This arm carries one driven wheel of an indoor robot and lets it follow the floor. 40 a year. Datum: the axle's axis at the gearhead's face; x rearward, y up, z outward to the wheel; mm.
- Gearhead: 60 square, pilot 50 × 4, four tapped M5 on a 70 circle at 45°.
- A 20 axle in two 6004 bearings (42 × 12) at z 9 to 21 and 25 to 37, with a 42 bore circlip inside them and a 25 × 35 × 7 shaft seal outside, which runs on a 25 sleeve over the axle.
- The wheel's inner face is at z 49. The tyre carries 245 N at z 69, about double on a sill.
- Pivot: 12 pin at (−120, −34), two flanged bushes 12 × 14 × 15, between lugs 47.6 apart centred on z 22.5.
- Spring: 123 N downward at x 70, z 22.5, on a seat with an M10 stud 30 long, its face at y 13.
- Rubber stops end the swing at 5.7° each way: from below at x −59, y −24; from above at x −13, y 45.

Bearings, seal and gearhead must share one axis, so I mill the arm from a single 6061-T6 bar and bore every seat from the gearhead's side in one set-up: 50 for the pilot, 42 for the bearings, 35 for the seal. The step from 42 to 35 stops the outer bearing, and a circlip groove holds the inner one.

That stack sets the thickness: 9 mm of pilot and circlip, 28 of bearings and spacer, 8 for the seal, together 45. It leaves 4 mm to the wheel, and 47 over the bushes' flanges fits the 47.6 between the lugs.

Strength hardly matters. Even at 500 N on the tyre, the 34 × 45 shank sees only a few MPa. The hub is 66 square, which leaves 3 mm of metal outside the counterbores of the gearhead's screws. The shank runs level over the lower stop and then cranks down 45° to the low pivot. A 26 mm tail, tapped through M10, takes the spring's seat.

CAD program (CadQuery, mm):

```python
"""Left swing arm."""

import math
import cadquery as cq

M3 = 3
M4 = 4
M5 = 5
M6 = 6
M8 = 8
M10 = 10
CLEAR = {M3: 3.4, M4: 4.5, M5: 5.5, M6: 6.6, M8: 9, M10: 11}
SEAM = 0.5  # by which the pilot's bore is deeper than the pilot
ARM_IN, ARM_W, ARM_HUB, ARM_SHANK, ARM_TAIL, ARM_END = 141, 45, 66, 34, 26, 88
PIVOT_Y = -120
PIVOT_DROP = 34
PIVOT_BUSH = (12, 14, 15, 20)
BEARING_D = 42
BEARING_W = 12
BEARING_X = 150
SPACER_W = 4
BEARING_END = BEARING_X + 2 * BEARING_W + SPACER_W
CIRCLIP_GROOVE, SEAL = (44.5, 1.85), (25, 35, 7)  # DIN 472 42 x 1.75; DIN 3760
GEAR_PILOT = 50
GEAR_PILOT_L = 4
GEAR_CIRCLE = 70
GEAR_SINK = 5.5
SPRING_Y = 70


def outline(corners, height):
    """A polygon, extruded; a third number at a corner is its radius."""
    body = cq.Workplane("XY").polyline([corner[:2] for corner in corners]).close().extrude(height)
    for u, v, radius in (corner for corner in corners if len(corner) > 2):
        body = body.edges(cq.selectors.NearestToPointSelector((u, v, height / 2))).fillet(radius)
    return body


def make_left_swing_arm():
    """The axle runs along z from the gearhead's face; toward -x the shank is cranked down by 45 degrees to the pivot."""
    hub, shank, tail = ARM_HUB / 2, ARM_SHANK / 2, ARM_TAIL / 2
    pivot, knee = (PIVOT_Y, -PIVOT_DROP, 0), PIVOT_Y + PIVOT_DROP
    mitre, flank = shank * math.tan(math.radians(22.5)), shank * math.sin(math.radians(45))
    edge = [(ARM_END, tail, 4), (hub, tail, 9), (hub, hub, 8), (-hub, hub, 7), (-hub, shank, 8.5)]
    crank = [(knee - mitre, shank, 25), (PIVOT_Y - flank, flank - PIVOT_DROP), (PIVOT_Y + flank, -flank - PIVOT_DROP), (knee + mitre, -shank, 10)]

    arm = outline(edge + crank + [(x, -y, r) for x, y, r in edge[::-1]], ARM_W)
    arm = arm.union(cq.Workplane("XY", origin=pivot).circle(shank).extrude(ARM_W))
    arm = arm.cut(cq.Workplane("XY", origin=pivot).circle(PIVOT_BUSH[1] / 2).extrude(ARM_W))

    for d, depth in ((GEAR_PILOT, GEAR_PILOT_L + SEAM), (BEARING_D, BEARING_END - ARM_IN), (SEAL[1], ARM_W)):
        arm = arm.cut(cq.Workplane("XY").circle(d / 2).extrude(depth))
    groove_d, groove_w = CIRCLIP_GROOVE
    arm = arm.cut(cq.Workplane("XY").workplane(offset=BEARING_X - ARM_IN).circle(groove_d / 2).extrude(-groove_w))

    gear_screws = cq.Workplane("XY").polarArray(GEAR_CIRCLE / 2, 45, 360, 4).circle(CLEAR[M5] / 2).extrude(ARM_W)
    gear_sinks = (
        cq.Workplane("XY")
        .workplane(offset=ARM_W)
        .polarArray(GEAR_CIRCLE / 2, 45, 360, 4)
        .circle(10 / 2)
        .extrude(-GEAR_SINK)
    )
    arm = arm.cut(gear_screws).cut(gear_sinks)
    arm = arm.cut(cq.Workplane("XZ", origin=(SPRING_Y, 0, ARM_W / 2)).circle(M10 / 2).extrude(tail, both=True))

    mouths = ((GEAR_PILOT, 0), (BEARING_D, GEAR_PILOT_L + SEAM), (SEAL[1], ARM_W), (PIVOT_BUSH[1], 0), (PIVOT_BUSH[1], ARM_W))
    return (
        arm.edges("%CIRCLE")
        .filter(
            lambda e: e.IsClosed()
            and any(abs(e.radius() - d / 2) < 0.01 and abs(e.Center().z - z) < 0.01 for d, z in mouths)
        )
        .chamfer(0.5)
    )


result = make_left_swing_arm()
```
